A ratchet holds a wound spring, and this is the pawl that stops it from running back. There are two in each clock, so 600 a year.

Origin at the ratchet's centre, x right, y up, seen from behind. The ratchet is brass, 2 mm thick, with 16 teeth, tip radius 7.5 and depth 1.4. The steep sides are radial, and the spring drives the ratchet clockwise with up to 370 N mm. When held, a steep side lies on the +x axis.

The pawl turns on a fixed sleeve of 2.95 mm diameter at (9.1, -7.5), in a space 2.2 mm high under the sleeve's flange. A leaf spring presses toward the ratchet at about (9.7, -2.5). During winding the pawl must swing out over each tooth and drop into the next gap. It clicks up to 600 times a week, with a trace of oil.

At a radius of about 7 mm the tooth pushes with 370 / 7 = 53 N. The push runs straight down, about 2 mm to the ratchet's side of the pivot, so it turns the pawl further into the gap. The leaf spring only has to drop it in, not hold it there.

I cut the pawl from 42CrMo4 in the ratchet's own thickness, 2 mm, which leaves 0.2 mm of freedom under the flange. The bore is 3 mm for the 2.95 mm sleeve.

The nose stands 7.45 mm above the pivot, with a flat end that meets the steep side squarely. Below it the flank is hollowed, so it clears the tips of the teeth. The neck there is about 1.9 mm wide. With the push about 1.8 mm off its middle, bending and compression make roughly 100 MPa, which this steel takes without hardening. Round corners suit the cutting and keep the back smooth for the spring.

The part in CadQuery (millimetres):

```python
"""Click. The origin is its pivot, which lies at (9.1, -7.5) from the ratchet's centre."""

import cadquery as cq

RATCHET_T = 2
STUD_BORE = 3


def outline(points):
    """A face through points; a third number rounds that corner."""
    sketch = cq.Sketch().face(cq.Wire.makePolygon([p[:2] for p in points], close=True))
    for x, y, radius in (p for p in points if len(p) == 3):
        corner = cq.selectors.NearestToPointSelector((x, y, 0))
        sketch = sketch.vertices(corner).fillet(radius).reset()
    return sketch


click = (
    cq.Workplane("XY")
    .placeSketch(outline([(-3.1, 7.45, 0.5), (-1.25, 5.1, 1), (-2.6, 1, 2), (-2.6, -2.6, 2.5), (3, -2.6, 2.5), (2.2, 1.2, 3), (0.6, 5, 3), (-0.5, 7.45, 0.5)]))
    .extrude(RATCHET_T)
    .faces(">Z")
    .workplane(origin=(0, 0, 0))
    .hole(STUD_BORE)
)

result = click
```
